The lower half of a folding quadcopter arm closes the wire channel, turns on the hinge and carries a landing leg. Both rear arms use the same piece, so 200,000 are needed each year.

Datum: x = 0 at the hinge axis, 62 mm from the motor's axis; z = 0 is the joint with the upper half, which is 12.4 mm wide.

- The hinge post leans 11.5° inboard and is 8.15 mm across where it leaves its seat. The seat is square to it, 4.1 mm below the datum along the post, reaches 8.7 mm from the axis and carries a 0.2 mm washer.
- A spring of 3.2 mm diameter stands at x = 6.5 with its foot at z = -1.4, and presses with up to 12 N.
- Three 0.9 mm leads pass beside the post.
- The upper half has ribs with 4.1 mm gaps at x = 17, 29 and 41, a screw boss ending at z = -1.8 at x = 13.2, a screw seat above x = 47, and two 3.1 mm bosses at x = 62, y = ±7.8, ending at z = -1.8.
- A leg, 20.4 mm across, bears at z = -4.4. Landing load: 4.2 N, any direction.

The cover has to close the arm into a stiff tube and still turn on a leaning seat. It is moulded in ABS, 4.4 mm deep, with 1.6 mm walls.

Beyond the hinge it is a hollow channel. The root is solid apart from its bores and a trough for the leads, because it carries the arm on the washer. Its underside is cut back to a plane square to the post for 9.1 mm from the axis, which clears the 8.7 mm seat. The round back of the root leans with the post.

The spring's pocket is 3.4 mm wide. The leaning underside leaves at least 0.9 mm of floor below it.

Six keys, 4 mm long and 2.2 mm high, stand in the upper half's rib gaps with 0.1 mm to spare and carry shear along the joint. A boss at x = 47 takes the screw from above; a sunk hole at x = 13.2 takes one from below. The hollow starts 10.8 mm from the hinge axis, which leaves a 1.7 mm wall beside the cut-back underside and clears the upper half's screw boss by 0.18 mm. With a 2 mm wall, the solid root's leaning end would stand 0.13 mm inside that boss at z = -1.8.

Under the motor, two seats receive the upper half's bosses, so the leg's screws clamp leg, cover and arm together.

The part in CadQuery (millimetres):

```python
"""Rear arm cover."""

import math
import cadquery as cq

SIDES = (1, -1)
WALL = 1.2
ARM_WALL = 1.6
DRAFT = 1
PLAY = 0.2
ARM_L = 62
SKEW = 11.5  # a rear hinge leans inboard, so that its arm dips under the front one as it folds
ARM_W = 12.4
ARM_DOWN = 4.4
ARM_EDGE = 0.8
POD_D = 20.8
ARM_SEAM_X, FLANK_DENT, POD_DENT_W, DENT_Z = 13, (24, 39), 5, (-3, -1.4)  # groove across each flank; shallow dents in the cover's flanks and in its pod
SMALL_PILOT = 1.1
SMALL_CLEAR = 1.6
SMALL_BOSS = 3.4
SMALL_WELL = 3
JAW_FACE, KNUCKLE_H, REBATE_X = -4.1, 8, 9.1  # the jaw's face, which is the hinge's seat, off the joint along the post; the height of the hull's lug over it; the end of the cover's rebate
POST_D = 4.6
POST_TAPER = SKEW + DRAFT
POST_SPIGOT = 1
SHUT_OFF_LEAN = 4  # of a notch's sides, where the mould's halves meet
SHIM_T = PLAY
DETENT_X = 6.5
SPRING_D = 3.2
SPRING_SEAT = -1.4
PAD_SCREW_X, PAD_SCREW_Z, ROOT_SCREW_X, ROOT_SCREW_Z = ARM_L - 15, 4.4, 13.2, -3
ARM_KEYS, ARM_KEY = (17, 29, 41), (4, 1.1, 2.2)  # the cover's keys stand between ribs of the arm, so that both twist as one tube
ROOT_WINDOW_X, ROOT_WINDOW_Z = -2.8, (2.8, 6.2)  # the root is open behind this and between these heights on the post, so that the leads go free of the folded arm
AERIAL_HOLE = 3.4  # from the pod into the leg, wide enough for an aerial's U.FL plug; only the front arms carry aerials, so here it stays empty
LEG_SCREW_Y = 7.8
LEG_BOSS_D = 3
LEG_BOSS_Z = -1.8
GROOVE_W, GROOVE_DEEP, DENT_DEEP = 0.5, 0.25, 0.2  # a dent strips out of the mould


def lean(height, draft=DRAFT):
    return abs(height) * math.tan(math.radians(draft))


def turned(profile, x=0, y=0):
    """A solid of revolution from (diameter, z), closed along its axis."""
    points = [(0, profile[0][1]), *((d / 2, z) for d, z in profile), (0, profile[-1][1])]
    return cq.Workplane("XZ").polyline(points).close().revolve(360, (0, 0, 0), (0, 1, 0)).translate((x, y, 0))


def peg(d, z0, z1, x=0, y=0, draft=DRAFT):
    """A boss or core pin of diameter d at z0 that narrows toward z1."""
    return turned([(d, z0), (d - 2 * lean(z1 - z0, draft), z1)], x, y)


def on_post(shape):
    """Moves a shape from the post's own frame, where z = 0 is the jaw's face, to the arm's coordinates."""
    return shape.translate((0, 0, JAW_FACE)).rotate((0, 0, 0), (0, 1, 0), -SKEW)


def slab(z0, z1, end=30):
    """What lies between two heights on the post, up to end along the arm."""
    block = cq.Workplane("XY").box(end + 30, 60, z1 - z0, centered=(False, True, False))
    return on_post(block.translate((-30, 0, z0)))


def arm_half(levels, pod, skew=0):
    """Round root, beam and pod through levels (height, inset); the root's back leans by skew."""
    sections = []
    for z, inset in levels:
        half = ARM_W / 2 - inset
        radius = half - 0.1
        back, end = lean(z, skew) - half, ARM_L - inset
        sections.append(
            cq.Workplane("XY", origin=(0, 0, z))
            .moveTo(back + radius, -half)
            .lineTo(end, -half)
            .lineTo(end, half)
            .lineTo(back + radius, half)
            .tangentArcPoint((back, half - radius), relative=False)
            .lineTo(back, radius - half)
            .tangentArcPoint((back + radius, -half), relative=False)
            .close()
            .val()
        )
    beam = cq.Workplane(obj=cq.Solid.makeLoft(sections, True))
    return beam.union(turned([(POD_D - 2 * i, z) for z, i in pod], ARM_L))


floor, inner = ARM_WALL - ARM_DOWN, ARM_W / 2 - ARM_WALL
length, thick, high = ARM_KEY
knee = ARM_EDGE - ARM_DOWN

cover = arm_half(
    [(0, 0), (knee, lean(knee)), (-ARM_DOWN, lean(knee) + ARM_EDGE)],
    [(0, 0), (-ARM_DOWN, lean(ARM_DOWN, 2))],
    SKEW,
)
inside = [(1, ARM_WALL - lean(1)), (floor, ARM_WALL + lean(ARM_DOWN))]
hollow = arm_half(inside, inside)
cover = cover.cut(hollow.cut(slab(-20, 20, REBATE_X + 1.7)))  # the solid root ends short of the upper half's screw boss

dent_z, dent_h = sum(DENT_Z) / 2, DENT_Z[1] - DENT_Z[0]
pod = (
    cq.Workplane("YZ", origin=(ARM_L + POD_D / 2 - 1, 0, dent_z))
    .rect(POD_DENT_W, dent_h)
    .extrude(POD_D / 2 + 1)
    .edges("|X")
    .fillet(0.5)
    .cut(peg(POD_D - 2 * DENT_DEEP, 0, -ARM_DOWN, ARM_L, draft=2))
)
bottom, mouth = (
    cq.Sketch().rect(FLANK_DENT[1] - FLANK_DENT[0] - 2 * inset, dent_h - 2 * inset).vertices().fillet(0.6 - inset)
    for inset in (0.2, -0.3)
)
dent = (
    cq.Workplane("XZ", origin=(sum(FLANK_DENT) / 2, DENT_DEEP - ARM_W / 2, dent_z))
    .placeSketch(bottom, mouth.moved(cq.Location(cq.Vector(0, 0, DENT_DEEP + 0.3))))
    .loft(ruled=True)
)
flank_grooves = (
    cq.Workplane("XY", origin=(0, 0, -ARM_DOWN))
    .pushPoints([(ARM_SEAM_X, s * (ARM_W / 2 + 1 - GROOVE_DEEP)) for s in SIDES])
    .rect(GROOVE_W, 2)
    .extrude(ARM_DOWN, taper=DRAFT)
)
cover = cover.cut(pod).cut(dent).cut(dent.mirror("XZ")).cut(flank_grooves)
cover = cover.cut(peg(AERIAL_HOLE, -ARM_DOWN, 0, ARM_L, draft=0))

# the root is rebated over the jaw, turns on the post, and seats the detent's spring
post = on_post(
    turned([(POST_D + PLAY + 2 * (KNUCKLE_H - z) * lean(1, POST_TAPER), z) for z in (-0.8, KNUCKLE_H + 2 * POST_SPIGOT)])
)
spring_pocket = peg(SPRING_D + PLAY, SPRING_SEAT, 0, DETENT_X, draft=-2)
# in a rear cover the leads' way round the post dips under the seam
root_trough = (
    cq.Workplane("XY")
    .center((ROOT_WINDOW_X - ARM_W) / 2, 0)
    .rect(ROOT_WINDOW_X + ARM_W, 2 * ARM_W)
    .extrude(-ARM_DOWN, taper=SHUT_OFF_LEAN)
    .union(hollow)
    .intersect(slab(*ROOT_WINDOW_Z, DETENT_X))
)
cover = cover.cut(slab(-20, SHIM_T, REBATE_X)).cut(post).cut(spring_pocket).cut(root_trough)

key_feet = (
    cq.Workplane("XY", origin=(0, 0, floor - 0.5))
    .pushPoints([(x, s * (inner + (0.4 - thick - 0.12) / 2)) for x in ARM_KEYS for s in SIDES])
    .rect(length + 0.2, thick + 0.12 + 0.4)
    .extrude(0.5 - floor, taper=DRAFT)
)
keys = (
    cq.Workplane("XY")
    .pushPoints([(x, s * (inner - thick / 2 - 0.05)) for x in ARM_KEYS for s in SIDES])
    .rect(length, thick)
    .extrude(high, taper=DRAFT)
)
cover = cover.union(key_feet).union(keys)

cover = cover.union(peg(SMALL_BOSS, floor - 0.5, PAD_SCREW_Z - WALL, PAD_SCREW_X, draft=0.6))
cover = cover.cut(peg(SMALL_PILOT, floor, PAD_SCREW_Z, PAD_SCREW_X, draft=0))
cover = cover.union(peg(SMALL_WELL + 2, floor - 0.5, ROOT_SCREW_Z + WALL, ROOT_SCREW_X))
cover = cover.cut(
    turned([(SMALL_WELL + 0.1, -ARM_DOWN), (SMALL_WELL, ROOT_SCREW_Z), (SMALL_CLEAR, ROOT_SCREW_Z), (SMALL_CLEAR, 0)], ROOT_SCREW_X)
)

# seats for the pod's bosses, through which the leg's two screws pass
for s in SIDES:
    cover = cover.union(peg(LEG_BOSS_D + 1, floor - 0.5, LEG_BOSS_Z, ARM_L, s * LEG_SCREW_Y))
    cover = cover.cut(
        turned(
            [(SMALL_CLEAR, -ARM_DOWN), (SMALL_CLEAR, LEG_BOSS_Z), (LEG_BOSS_D + 0.15, LEG_BOSS_Z), (LEG_BOSS_D + 0.25, 0)],
            ARM_L,
            s * LEG_SCREW_Y,
        )
    )

result = cover
```
